The rear half of a robot hand's palm housing needs designing. Datum: wrist axis, z up from the wrist face, back of the hand toward +y; mm.

1. It meets the front cover at y = 3, flush with its outside, 94 wide.
2. Finger modules inside reach x ±45.4 and y 24.2. The thumb's servo reaches y 25.25, at x -0.1 to 34.7 and z 28.2 to 48.8.
3. Flange below: face z = 8.8, M2 screws from beneath at x ±19.3, y 8.5.
4. Side screws M2 come through the cover at y 0.4, z 108.3 on the -x side and 111.5 on the +x side. Moving rods need the space inside x ±44.4. Round these screws the cover is relieved inside to x ±45.95, from y -3.4 to the seam and from z 105.2 (-x side) and 108.4 (+x side) up.
5. The frame's side ears have their back face at y -3.2 and need holding there. They reach x ±45.2, and up to the height of the side screws.
6. Knuckle axes: z 116.5, 120.5, 124.5, 120.5 at x -34.5, -11.5, 11.5, 34.5. Cover them from behind; the outer fingers swing 22° outward.
7. Eight motors pass heat through a soft pad at z 72 to 82.
8. Outside within y 31. 300 a year.

The width settles the wall: modules reach 45.4 mm and the housing ends at 47, so 1.5 mm is what remains. At that thickness I want metal that also carries the motors' heat to the air. The loads are small, so 6061, milled inside and out and anodised, is enough.

The back lies at y = 27.3, which leaves about 1.6 mm behind the modules, about 1 mm where it dips between the knuckles, about 0.6 mm at the middle finger's gears, which reach y 23.8 up to z 106.8, where the back already slopes forward, and only 0.55 mm behind the thumb's servo. Its upper edge peaks behind the highest knuckle and falls to both sides, so that it stands about 3 to 4 mm above every knuckle axis. The sides are cut away beside the outer fingers for their swing.

Two tongues, 1.45 mm thick, reach forward under the cover. They take the side screws, stay outside the moving rods, and end 0.05 mm behind the frame's ears, which they hold. Behind them the wall thickens inward and is milled flat at x ±44.45, level with the tongues, so that they stand on it with their whole section. A wall 0.3 mm thicker, to ±44.15, would take 0.25 mm of the space kept for the rods. At the neck the wall thickens inward for two M2 threads. Four screws thus free the whole shell for service.

The model, in CadQuery:

```python
"""Back shell."""

import math
import cadquery as cq

POINT = 0.3  # a drill's point, in diameters
FINGER_PITCH = 23
PALM_HALF = 47
PALM_FRONT = 17.5
PALM_BACK = 27.3
WALL = 1.5
SEAM_Y = 3
NECK_Z = 8.8
PALM_ROWS = [(NECK_Z, 24.5, 24.5, 24.5, 24.5, 24, 24, 24, 24, 0), (13.5, 29, 26.5, 26.5, 25.3, 26, 24, 24.5, 22.5, 0),
             (18.3, 33.8, 32.5, 30, 26.2, 31, 25.5, 26, 18.5, 0), (23.3, 40.3, 40, 33.5, 27, 40, 27, 27, 12.5, 0),
             (28, 45.5, 45.5, 35.5, PALM_BACK, 47, 27.5, 28, 8.5, 0), (35, PALM_HALF, PALM_HALF, 37, PALM_BACK, 50, 28, 27, 7, 0),
             (45, PALM_HALF, PALM_HALF, 37, PALM_BACK, 50, 28, 25, 7, 0), (56, PALM_HALF, PALM_HALF, 35, PALM_BACK, 48, 26, 21, 7, 0),
             (68, PALM_HALF, PALM_HALF, 29, PALM_BACK, 42, 19, 12, 7, 0), (76, PALM_HALF, PALM_HALF, 23, PALM_BACK, 28, 11.5, 6.5, 7, 0),
             (83, PALM_HALF, PALM_HALF, 18, PALM_BACK, 9, 6.4, 5.5, 7, 0.1), (88, PALM_HALF, PALM_HALF, PALM_FRONT, PALM_BACK, 5.5, 5.5, 5.5, 7, 0.4),
             (104, PALM_HALF, PALM_HALF, PALM_FRONT, PALM_BACK, 5.5, 5.5, 5.5, 7, 1.3), (112, PALM_HALF, PALM_HALF, PALM_FRONT, 24.3, 5.5, 5.5, 5.5, 7, 1.5),
             (120, PALM_HALF, PALM_HALF, PALM_FRONT, 19, 5.5, 5.5, 5.5, 6.5, 0.9), (130, PALM_HALF, PALM_HALF, PALM_FRONT, 15.5, 5.5, 5.5, 5.5, 6, 0.2)]
PEAK_X, FALL_LEFT, FALL_RIGHT = 0.5 * FINGER_PITCH, 0.165, 0.2  # every seam across the palm peaks under the middle finger
BACK_RIM_Z = 128.2
SIDE_RIM_Z = (111.3, 114.5)
SIDE_SCREW_Y, SIDE_SCREW_DROP = 0.4, 3
LAP_X, LAP_DROP = (44.45, 45.9), 5.8  # the back shell's tongues under the side screws, clear of the swung rods
NECK_SCREW = (19.3, 8.5)
NECK_BORE = 29.6
FRAME_Y = (-6.2, -3.2)
FAR = 150


def evenly(rows, count):
    """Rows at even steps on curves that pass through the given ones and never overshoot them."""
    steps = [math.hypot(b[0] - a[0], max(abs(v - u) for u, v in zip(a[1:5], b[1:5]))) for a, b in zip(rows, rows[1:])]
    rates = [[(v - u) / h for u, v in zip(a, b)] for a, b, h in zip(rows, rows[1:], steps)]
    slopes = [rates[0], *([2 * p * q / (p + q) if p * q > 0 else 0 for p, q in zip(a, b)] for a, b in zip(rates, rates[1:])), rates[-1]]
    for i in range(count):
        s, k = i * sum(steps) / (count - 1), 0
        while k < len(steps) - 1 and s > steps[k]:
            s, k = s - steps[k], k + 1
        t, h = s / steps[k], steps[k]
        yield [(1 + 2 * t) * (1 - t) ** 2 * a + t * (1 - t) ** 2 * h * p + t * t * (3 - 2 * t) * b + t * t * (t - 1) * h * q
               for a, b, p, q in zip(rows[k], rows[k + 1], slopes[k], slopes[k + 1])]


def ring(z, left, right, front, back, across, deep, right_r, back_r, hollow):
    """One section of a sculpted body: four quarter ellipses between straight sides; the palm's back waves over its four knuckles."""
    corners = [(-left, -front, (0, deep), (across, 0)), (right, -front, (-right_r, 0), (0, right_r)),
               (right, back, (0, -back_r), (-back_r, 0)), (-left, back, (back_r, 0), (0, -back_r))]
    bends = [[cq.Vector(x + a[0] * s + b[0] * t, y + a[1] * s + b[1] * t, z) for s, t in ((1, 0), (0.448, 0), (0, 0.448), (0, 1))]
             for x, y, a, b in corners]
    edges = []
    for bend, following in zip(bends, bends[1:] + bends[:1]):
        edges += [cq.Edge.makeBezier(bend), cq.Edge.makeLine(bend[-1], following[0])]
    a, b, shares = bends[2][-1], bends[3][0], [0, 0.07, 0.21, 0.36, 0.5, 0.64, 0.79, 0.93, 1]
    waves = [a + (b - a) * s - cq.Vector(0, hollow * (k in (2, 4, 6)), 0) for k, s in enumerate(shares)]
    edges[5] = cq.Edge.makeSpline(waves, tangents=[b - a, b - a], parameters=shares, scale=False)
    return cq.Wire.assembleEdges(edges)


def sculpted(rows, count, out=0.0, trim=lambda z, left, right: (left, right)):
    """A smooth solid through rows. out: grown by that much, square to its skin; trim: narrows its sides, by height."""
    rows, rings = list(evenly(rows, count)), []
    for k, (z, *row) in enumerate(rows):
        a, b = rows[max(k - 1, 0)], rows[min(k + 1, count - 1)]
        sides = [out * math.hypot(1, (b[i] - a[i]) / (b[0] - a[0])) for i in (1, 2, 3, 4)]
        left, right, front, back = (v + s for v, s in zip(row, sides))
        widths = trim(z, left, right)
        radii = [(v + min(sides, key=abs) * 0.2 + (sum(sides) / 4) * 0.8) * sum(widths) / (left + right) for v in row[4:8]]
        rings.append(ring(z - 0.2 * (k == 0 and out < 0), *widths, front, back, *radii, *row[8:]))
    return cq.Workplane(obj=cq.Solid.makeLoft(rings))


def palm_room(shoulders=0.0):
    """Inside the shells. Their wall thickens at both sides of the neck, for its screws, and by shoulders under the side screws."""
    def trim(z, *widths):
        neck = NECK_BORE / 2 + 2.3 * math.log(1 + math.exp((z - 13.6) / 1.3)) * 1.3
        return [min(width, neck) - shoulders * (1 - math.cos(math.pi * min(max((z - rim + 13) / 9, 0), 1))) / 2 for width, rim in zip(widths, SIDE_RIM_Z)]
    return sculpted(PALM_ROWS, 34, -WALL, trim)


def peaked(z, x):
    """The height at x of a seam that peaks at z."""
    return z - (PEAK_X - x) * FALL_LEFT if x < PEAK_X else z - (x - PEAK_X) * FALL_RIGHT


# The palm's wall behind the seam
back = (
    sculpted(PALM_ROWS, 34)
    .cut(palm_room(PALM_HALF - WALL - LAP_X[0] + 0.3))
    .intersect(cq.Workplane().box(2 * FAR, FAR, FAR, centered=(True, False, False)).translate((0, SEAM_Y, 0)))
)

# Blind holes for the neck's screws
for side in (-1, 1):
    back = back.cut(
        cq.Workplane("XZ", origin=(side * NECK_SCREW[0], NECK_SCREW[1], NECK_Z))
        .polyline([(0, 0), (1, 0), (1, 4.8), (0, 4.8 + POINT * 2)])
        .close()
        .revolve(360, (0, 0, 0), (0, 1, 0))
    )

# levels the wall with the tongues, back to its round corners, clear of the rods
back = back.cut(
    cq.Workplane("YZ", origin=(-LAP_X[0], 0, 0))
    .polyline([(0, 95), (21.5, 95), (21.5, 105), (13, 121), (0, 121)])
    .close()
    .extrude(2 * LAP_X[0])
)

# tongues that lap under the cover and shut the frame's ears in
for side, rim in zip((-1, 1), SIDE_RIM_Z):
    tongue = (
        cq.Workplane("XZ", origin=(side * sum(LAP_X) / 2, SEAM_Y, rim - LAP_DROP / 2))
        .rect(LAP_X[1] - LAP_X[0], LAP_DROP)
        .extrude(SEAM_Y - FRAME_Y[1] - 0.05)
        .faces(">X" if side > 0 else "<X")
        .workplane(origin=(0, SIDE_SCREW_Y, rim - SIDE_SCREW_DROP))
        .cskHole(2, 2.4, 90)
    )
    back = back.union(tongue)

# The top rim, peaked under the middle finger
left, right = -PALM_HALF + 1.5, PALM_HALF + 4
left_z, right_z = peaked(BACK_RIM_Z, left), peaked(BACK_RIM_Z, right)
back = back.cut(
    cq.Workplane("XZ", origin=(0, FAR, 0))
    .polyline([(-60, SIDE_RIM_Z[0]), (-PALM_HALF - 0.7, SIDE_RIM_Z[0]), (left, left_z),
               (PEAK_X, BACK_RIM_Z), (right, right_z), (60, FAR), (-60, FAR)])
    .close()
    .extrude(2 * FAR)
    .edges(cq.selectors.NearestToPointSelector((left, 0, left_z)))
    .fillet(7)
    .edges(cq.selectors.NearestToPointSelector((PEAK_X, 0, BACK_RIM_Z)))
    .fillet(30)
)

# The side rims
for x0, x1, rim in ((-60, -PEAK_X * 3, SIDE_RIM_Z[0]), (PEAK_X * 3, 60, SIDE_RIM_Z[1])):
    back = back.cut(
        cq.Workplane("YZ", origin=(x0, 0, 0))
        .polyline([(-10, rim), (10.5, rim), (21, rim + 14), (-10, rim + 14)])
        .close()
        .extrude(x1 - x0)
        .edges(cq.selectors.NearestToPointSelector(((x0 + x1) / 2, 10.5, rim)))
        .fillet(3.1)
    )

result = back
```
